- Needed: 30 a year, for indoor use.
- Job: closes the top of a robot's 60 mm cube body, from z 46.5 to 60 (datum: centre of the cube's underside, front -y, mm). All edges are chamfered 6 and the corners cut.
- It comes off by hand at under 30 N, and stays on when the 83 g robot is lifted by it.
- Band below: inner faces 56.8 apart, rim chamfered 0.8 inside. Its front and rear walls have catch grooves at x ±14, 9 wide and 0.7 deep, upper edge z 37.9, with holding faces at 60 degrees to the pull.
- Circuit board: top at z 40.2, cut back to y ±24.7 beside the grooves. Parts on it reach z 55.6.
- Side pockets, 30 x 9 x 1.5 with their sill at z 40, run on into this piece.
- Load: a hand pressing 50 N on the middle.

Printed top down in PLA, the cap gets the grain of its top from the build sheet, and the layers there lie in the plane in which a hand bends it. A 50 N palm on a patch 20 mm across gives 3 x 50 / (2π x 1.6²) x 2.05 = 19 MPa in the 1.6 mm top, which PLA bears.

Four tongues hold it, two in front and two behind, so no edge lifts alone. Each is 7 mm wide, tapers from 2 to 1.2 mm and is about 17 mm long, so I estimate 1.5 N sideways for a 0.5 mm barb, counting some give in the walls. On the 60 degree faces, with a friction of 0.25, all four let go at about 21 N. At the root the stress is 1.5 x 17.4 / 4.7 = 6 MPa, low enough to act across the layers.

Pointed ends guide the tongues in. Four corner lips, 5 mm deep with a 0.3 mm gap, locate the cap.

CAD program (build123d, mm):

```python
"""Cap."""

import functools
import itertools
import math
from build123d import *

CUBE = 60
CHAMFER = 6
CORNER_CUT = 4
BASE_H = 17
CAP_H = 13.5
CAP_SEAM = CUBE - CAP_H
WALL = 1.6  # four beads
HALF = CUBE / 2
INSIDE = HALF - WALL
PLINTH_H = 1.2
PLINTH_LEDGE = 0.1
PLINTH_SLOPE = 54
FLOOR = WALL - PLINTH_H
PANEL_W = 37
PANEL_PROUD = 3
PANEL_CHIN = 3.7
POCKET_W, POCKET_H, POCKET_DEEP = 30, 9, 1.5
POCKET_ROOF, POCKET_CUT = 3, 2
POCKET_SILLS = (11.2, 40)
PAD_T, PAD_MARGIN = 1.2, 2.5  # thickens the wall behind each pocket
LIP_T = 1.2
LIP_GAP = 0.3
LIP_FROM = 19
CAP_LIP_H = 5
LEAD_IN = 0.4
TONGUE_X, TONGUE_W, TONGUE_ROOT, TONGUE_NECK, TONGUE_POINT = 14, 7, 2, 1.2, 0.6
TONGUE_GAP, TONGUE_BARB, TONGUE_LAND, TONGUE_RAMP = 0.5, 0.5, 0.4, 3.2
CATCH_Z = 37.9
CATCH_ANGLE = 60
CATCH_PLAY = 0.05
SIDES = (1, -1)
UP = (Align.CENTER, Align.CENTER, Align.MIN)


def octagon(half, diagonal):
    """The corners of a square whose corners are cut where |x| + |y| reaches the diagonal."""
    short = diagonal - half
    return [(half, -short), (half, short), (short, half), (-short, half), (-half, short), (-half, -short), (-short, -half), (short, -half)]


def plan(inset):
    """The band's outline, moved in by the inset."""
    return octagon(HALF - inset, CUBE - CHAMFER - inset * math.sqrt(2))


@functools.cache
def faceted_cube(inset=0, bottom=0):
    """The cube with its twelve edges chamfered and its eight corners cut, all moved in by the inset."""
    reach = {2: CUBE - CHAMFER, 3: 3 * HALF - 2 * CHAMFER - CORNER_CUT}
    with BuildPart() as cube:
        with Locations((0, 0, bottom)):
            Box(CUBE - 2 * inset, CUBE - 2 * inset, CUBE - inset - bottom, align=UP)
        for way in itertools.product((-1, 0, 1), repeat=3):
            if (count := sum(map(abs, way))) in reach:
                out = Vector(way).normalized()
                split(bisect_by=Plane(Vector(0, 0, HALF) + out * (reach[count] / math.sqrt(count) - inset), z_dir=out), keep=Keep.BOTTOM)
    return cube.part


@functools.cache
def side_pocket():
    """A finger pocket in the left side, with its sill at z = 0, a sloping roof and cut upper corners."""
    w, eave = POCKET_W / 2, POCKET_H - POCKET_ROOF
    with BuildPart() as pocket:
        with BuildSketch(Plane.YZ.offset(HALF)):
            Polygon((-w, 0), (w, 0), (w, eave), (w - POCKET_CUT, POCKET_H), (POCKET_CUT - w, POCKET_H), (-w, eave), align=None)
        extrude(amount=-POCKET_DEEP)
        split(bisect_by=Plane((HALF, 0, POCKET_H), z_dir=(-POCKET_ROOF, 0, POCKET_DEEP)), keep=Keep.BOTTOM)
    return pocket.part


def frustum(back, front):
    """A flat-sided block between two rectangles that face forward, each as (y, width, bottom, top)."""
    with BuildPart() as block:
        for y, width, bottom, top in (back, front):
            with BuildSketch(Plane.XZ.offset(-y)):
                with Locations((0, (bottom + top) / 2)):
                    Rectangle(width, top - bottom)
        loft(ruled=True)
    return block.part


@functools.cache
def shell():
    """The whole hollow cube, from which base, band and cap are cut."""
    panel = frustum((-HALF, CUBE - 2 * CHAMFER, BASE_H, CAP_SEAM), (-HALF - PANEL_PROUD, PANEL_W, BASE_H + PANEL_CHIN, CAP_SEAM))
    hollow = frustum((-INSIDE, PANEL_W + 2 * PANEL_PROUD, BASE_H + WALL, CATCH_Z), (-INSIDE - PANEL_PROUD, PANEL_W - WALL, BASE_H + WALL + PANEL_CHIN, CATCH_Z - PANEL_PROUD))
    outside, room, pocket = faceted_cube(), faceted_cube(WALL, FLOOR), side_pocket()
    with BuildPart() as body:
        add(outside)
        add(panel)
        with BuildSketch():
            Polygon(*octagon(HALF - CHAMFER - PLINTH_LEDGE, CUBE - 2 * CHAMFER - CORNER_CUT - PLINTH_LEDGE * math.sqrt(2)), align=None)
        extrude(amount=-PLINTH_H, taper=PLINTH_SLOPE)
        add(room, mode=Mode.SUBTRACT)
        add(hollow, mode=Mode.SUBTRACT)
        for turn, sill in itertools.product((0, 180), POCKET_SILLS):
            with BuildSketch(Plane.YZ.rotated((0, 0, turn)).offset(INSIDE)):
                with Locations((0, sill + POCKET_H / 2)):
                    Rectangle(POCKET_W + 2 * PAD_MARGIN, POCKET_H + 2 * PAD_MARGIN)
            extrude(amount=-PAD_T, taper=45)
            add(pocket.moved(Location((0, 0, sill), (0, 0, turn))), mode=Mode.SUBTRACT)
    return body.part


def corner_lips(seam, way, height):
    """Four lips that grow out of the corner facets and reach past the seam, up (way 1) or down (-1), into the band."""
    face, back = WALL + LIP_GAP, WALL + LIP_GAP + LIP_T
    outside = faceted_cube(WALL / 2)
    with BuildPart() as lips:
        with BuildSketch(Plane.XY.offset(seam)):
            Polygon(*plan(0), align=None)
        extrude(amount=-way * CAP_H)
        add(outside, mode=Mode.INTERSECT)
        with BuildSketch(Plane.XY.offset(seam)):
            Polygon(*plan(face), align=None)
        extrude(amount=way * height)
        chamfer(lips.edges().group_by(Axis.Z)[-1 if way > 0 else 0], LEAD_IN)
        with BuildSketch():
            Polygon(*plan(back), align=None)
            Rectangle(2 * LIP_FROM, CUBE)
            Rectangle(CUBE, 2 * LIP_FROM)
        extrude(amount=CUBE, mode=Mode.SUBTRACT)
    return lips.part


whole, lips = shell(), corner_lips(CAP_SEAM, -1, CAP_LIP_H)
face, tip, slope = INSIDE - TONGUE_GAP, INSIDE + TONGUE_BARB, 1 / math.tan(math.radians(CATCH_ANGLE))
crest, neck = CATCH_Z - CATCH_PLAY - TONGUE_BARB * slope, CATCH_Z - CATCH_PLAY + TONGUE_GAP * slope
root = CUBE + HALF - CHAMFER - WALL / math.sqrt(2) - face  # in the middle of the chamfer's wall
back, end = face - TONGUE_NECK, crest - TONGUE_LAND - TONGUE_RAMP
with BuildPart() as cap:
    add(whole)
    split(bisect_by=Plane.XY.offset(CAP_SEAM), keep=Keep.TOP)
    add(lips)
    # Two pointed tongues in front and two behind, about halfway out to the corners, so that no edge lifts alone
    for turn, side in itertools.product((0, 180), SIDES):
        with BuildSketch(Plane.YZ.rotated((0, 0, turn)).offset(side * TONGUE_X)):
            Polygon((face - TONGUE_ROOT, root + TONGUE_ROOT), (face - TONGUE_ROOT, root), (back, neck), (back, end), (back + TONGUE_POINT, end),
                    (tip, crest - TONGUE_LAND), (tip, crest), (face, neck), (face, root), align=None)
        extrude(amount=TONGUE_W / 2, both=True)

result = cap.part
```
